This part is the inlet end of a mains adapter: it receives a cord's C19 connector in a cavity 29.0–29.5 × 21.0–21.5 mm and 18.0–19.2 deep, and holds three flat pins, 2 mm thick. From the centre of the mouth, with z inward, line and neutral (5 wide) stand at x ±6.5, y 4 and earth (6 wide) at x 0, y −4; their heads, 7.4 and 8.4 wide, lie from z 22.5 to 24.9, those of line and neutral centred at x ±6.25. A glass-filled nylon carrier closes over the heads at z 25, with a skirt 23.2 × 15.2 mm inside that reaches back to z 22.6, and the joint must be permanent and keep out the soft plastic later moulded round it from z 21. Each pin may be pulled with 60 N, the cord levers with 3 N m, the outside may take up 38 × 30 mm, and 100,000 are needed a year for dry rooms.

The part sits beside live pins and must join to glass-filled nylon, so I use flame-retardant nylon, PA6 V0, injection moulded with a straight pull. The outside is 34 × 26 mm, which leaves walls of about 2.3 mm. The cavity is 29.1 × 21.1 mm at its floor, 19 deep, and opens at 0.5° a side, so it stays inside the limits up to its 0.5 mm lead-in.

Behind the 2 mm floor stands a collar of 23.8 × 15.8 mm. It is 0.3 mm a side larger than the carrier's skirt, and that overlap melts in an ultrasonic weld. A pilot 0.8 mm high, with 0.05 mm of play a side, centres the skirt first. A shear joint of this size is usually given 0.3 to 0.4 mm a side. A skirt 0.05 mm off centre with 0.05 mm of moulding error still leaves 0.2 mm on the thinner side to melt and seal, where an overlap of 0.15 mm would leave only 0.05 mm.

The pin slots are 0.05 mm tight, for a press fit. Each head rests on steps that total 2.4 × 2 mm, or about 1.6 × 2 mm without the 0.4 mm radius at each outer corner, so 60 N gives about 19 MPa. Troughs between the slots core out the collar, to keep thick lumps from sinking.

The part in CadQuery (millimetres):

```python
"""Shroud."""

import cadquery as cq

DRAFT, SIDE_DRAFT = 0.5, 1  # of the walls; of the coring
SLOT_PITCH = 14
INLET_W, INLET_T, INLET_R, INLET_DEPTH, INLET_LEAD, FLOOR_R = 29.1, 21.1, 2.5, 19, 0.5, 0.5
BLADE_T, BLADE_PITCH, BLADE_OFFSET = 2, 13, 8
POWER_W = 5
EARTH_W = 6
SHROUD_W, SHROUD_T, SHROUD_H, SHROUD_R = 34, 26, 21, 4
MOUTH_R, HEEL_R, RIM_STEP, RIM_LAND = 1, 1.2, 0.15, 0.1  # both rounds stand back from the wall by a fine step
COLLAR_W, COLLAR_T, COLLAR_R, COLLAR_H = 23.8, 15.8, 3.15, 4
TROUGH_W, TROUGH_L, RECESS_W, RECESS_L, RECESS_R = 2.4, 19.4, 4, 5.7, 0.8  # coring, between the blades' bosses
PILOT_H, PILOT_PLAY, PILOT_DRAFT = 0.8, 0.05, 10  # centres the carrier's skirt before the weld
WELD_BITE = 0.6  # a shear joint: the skirt is so much narrower than the collar, and melts its way down
BLADE_R = 0.4
HEAD_L, HEAD_STEP, HEAD_PLAY, BLADE_PRESS = 2.4, 1.2, 0.1, 0.05  # the head is shut in between the collar and the carrier
COLLAR_TOP = SHROUD_H + COLLAR_H
HEAD_TOP = COLLAR_TOP - HEAD_PLAY - INLET_DEPTH  # from the inlet's floor
TAIL_SHIFT = (SLOT_PITCH - BLADE_PITCH) / 2  # line's and neutral's heads stand half of this nearer the middle
POWER_BLADES = [((side * BLADE_PITCH / 2, BLADE_OFFSET / 2, INLET_DEPTH), turn) for side, turn in ((1, 0), (-1, 180))]
EARTH_BLADE = (0, -BLADE_OFFSET / 2, INLET_DEPTH)


def rounded_rect(width, thickness, radius):
    return cq.Sketch().rect(width, thickness).vertices().fillet(radius)


def socket(width, shift):
    """A blade's way through the floor: a slot that grips it, under a seat for its head."""
    seat, fit = HEAD_TOP - HEAD_L, (width - BLADE_PRESS) / 2
    head, middle, top = width / 2 + HEAD_STEP + HEAD_PLAY, -shift / 2, HEAD_TOP + HEAD_PLAY
    thickness = BLADE_T - BLADE_PRESS
    return (
        cq.Workplane("XZ", origin=(0, thickness / 2, 0))
        .polyline([
            (fit, 0), (fit, seat), (middle + head, seat), (middle + head, top),
            (middle - head, top), (middle - head, seat), (-fit, seat), (-fit, 0),
        ])
        .close()
        .extrude(thickness)
        .edges("|Y and (not <Z) and (not >Z)")
        .fillet(BLADE_R)
    )


def sockets():
    power = [
        socket(POWER_W, TAIL_SHIFT).rotate((0, 0, 0), (0, 0, 1), turn).translate(place)
        for place, turn in POWER_BLADES
    ]
    return [*power, socket(EARTH_W, 0).translate(EARTH_BLADE)]


def collar_section(grow=0):
    return rounded_rect(COLLAR_W + 2 * grow, COLLAR_T + 2 * grow, COLLAR_R + grow)


def make_shroud():
    foot, top = MOUTH_R + RIM_LAND, SHROUD_H - HEEL_R - RIM_LAND
    shroud = (
        cq.Workplane("XY")
        .placeSketch(rounded_rect(SHROUD_W - 2 * RIM_STEP, SHROUD_T - 2 * RIM_STEP, SHROUD_R - RIM_STEP))
        .extrude(SHROUD_H, taper=DRAFT)
        .faces(">Z").edges().fillet(HEEL_R)
        .faces("<Z").edges().fillet(MOUTH_R)
    )
    wall = (
        cq.Workplane("XY", origin=(0, 0, foot))
        .placeSketch(rounded_rect(SHROUD_W, SHROUD_T, SHROUD_R))
        .extrude(top - foot, taper=DRAFT)
    )
    inlet = (
        cq.Workplane("XY", origin=(0, 0, INLET_DEPTH))
        .placeSketch(rounded_rect(INLET_W, INLET_T, INLET_R))
        .extrude(-INLET_DEPTH, taper=-DRAFT)
        .faces(">Z").edges().fillet(FLOOR_R)
    )
    shroud = shroud.union(wall).cut(inlet)
    mouth = shroud.faces("<Z").val().innerWires()[0]
    shroud = shroud.newObject(mouth.Edges()).chamfer(INLET_LEAD)

    collar = (
        cq.Workplane("XY", origin=(0, 0, COLLAR_TOP - PILOT_H))
        .placeSketch(collar_section())
        .extrude(PILOT_H - COLLAR_H, taper=-DRAFT)
    )
    pilot = (
        cq.Workplane("XY", origin=(0, 0, COLLAR_TOP - PILOT_H))
        .placeSketch(collar_section(-WELD_BITE / 2 - PILOT_PLAY))
        .extrude(PILOT_H, taper=PILOT_DRAFT)
    )
    recess_x = (TROUGH_L - RECESS_W) / 2
    coring = (
        cq.Sketch()
        .rect(TROUGH_L, TROUGH_W)
        .push([(0, RECESS_L / 2)])
        .rect(TROUGH_W, RECESS_L)
        .reset()
        .push([(-recess_x, -RECESS_L / 2), (recess_x, -RECESS_L / 2)])
        .rect(RECESS_W, RECESS_L)
        .reset()
        .clean()
        .vertices()
        .fillet(RECESS_R)
    )
    trough = (
        cq.Workplane("XY", origin=(0, 0, COLLAR_TOP))
        .placeSketch(coring)
        .extrude(-COLLAR_H, taper=SIDE_DRAFT)
    )
    shroud = shroud.union(collar).union(pilot).cut(trough)
    for way in sockets():
        shroud = shroud.cut(way)
    return shroud


result = make_shroud()
```
